- A smooth, wear-resistant face is needed round the start button of a clean-room machine, on a black formed plastic housing, to which it is glued.
- Datum: the button's centre, in the plane of the housing's top, which slopes 15° toward the operator.
- The flat field runs 35 mm from the datum up the slope and about 37 mm down it. Sideways it runs 38 mm to the operator's right and 222 mm to the left. Beyond that the housing ends at a joint up the slope; its other three edges are rounded.
- The field's two lower corners have radii of about 45 mm; the upper ones are square.
- The button's flange lies on the housing: 24 mm along the slope, 18 mm across, 2 mm high. It must come out without disturbing this part.
- Touched all day, and wiped with diluted isopropanol.
- 400 a year.

This is a flat skin, so I cut it from 0.5 mm black polycarbonate film by laser. That needs no cutting die at 400 a year, and the film is tougher under fingers than a painted surface.

The outline stays on the flat field, because film that runs onto a rounded edge lifts there. It measures 64.2 mm along the slope and 258 mm across, reaching 30 mm above the button's centre and 34.2 mm below it. The lower corners have a 44 mm radius to follow the housing; the upper ones have 1 mm.

The window is 24.6 × 18.6 mm, which leaves 0.3 mm round the button's flange. The film therefore lies beside the flange, not under it, and the button can be changed alone. At 0.5 mm the film also stays below the 2 mm flange.

The part in FreeCAD (millimetres):

```python
"""Nose overlay. About the button, in the plane of the nose's top."""

import math
import FreeCAD as App
import Part
from FreeCAD import Vector

FILM_T = 0.5
NOSE_W = 272
NOSE_L = 74
NOSE_R = 50
NOSE_TILT = 15
NOSE_RIM, NOSE_BROW = 7, 5  # round the overlay
BUTTON_X = -34
BUTTON_Y = -92
BUTTON = (24, 18)


def span(size, middle=0):
    return middle - size / 2, middle + size / 2


def slab(x, y, z):
    """A block between three pairs of limits."""
    return Part.makeBox(x[1] - x[0], y[1] - y[0], z[1] - z[0], Vector(x[0], y[0], z[0]))


def upright(shape, x):
    """The edges along z at a given x."""
    return [e for e in shape.Edges if e.BoundBox.ZLength > FILM_T / 2 and abs(e.CenterOfMass.x - x) < 0.01]


run = math.cos(math.radians(NOSE_TILT))
back, front, r = (-NOSE_BROW - BUTTON_X) / run, (NOSE_RIM - NOSE_L - BUTTON_X) / run, NOSE_R - NOSE_RIM + 1
right, left = span(NOSE_W - 2 * NOSE_RIM, -BUTTON_Y)

overlay = slab((front, back), (right, left), (0, FILM_T))
overlay = overlay.makeFillet(r, upright(overlay, front))
overlay = overlay.makeFillet(1, upright(overlay, back))

button_x = span(BUTTON[0] + 0.6)
opening = slab(button_x, span(BUTTON[1] + 0.6), (0, FILM_T))
opening = opening.makeFillet(1.5, upright(opening, button_x[0]) + upright(opening, button_x[1]))

result = overlay.cut(opening)
Part.show(result)
```
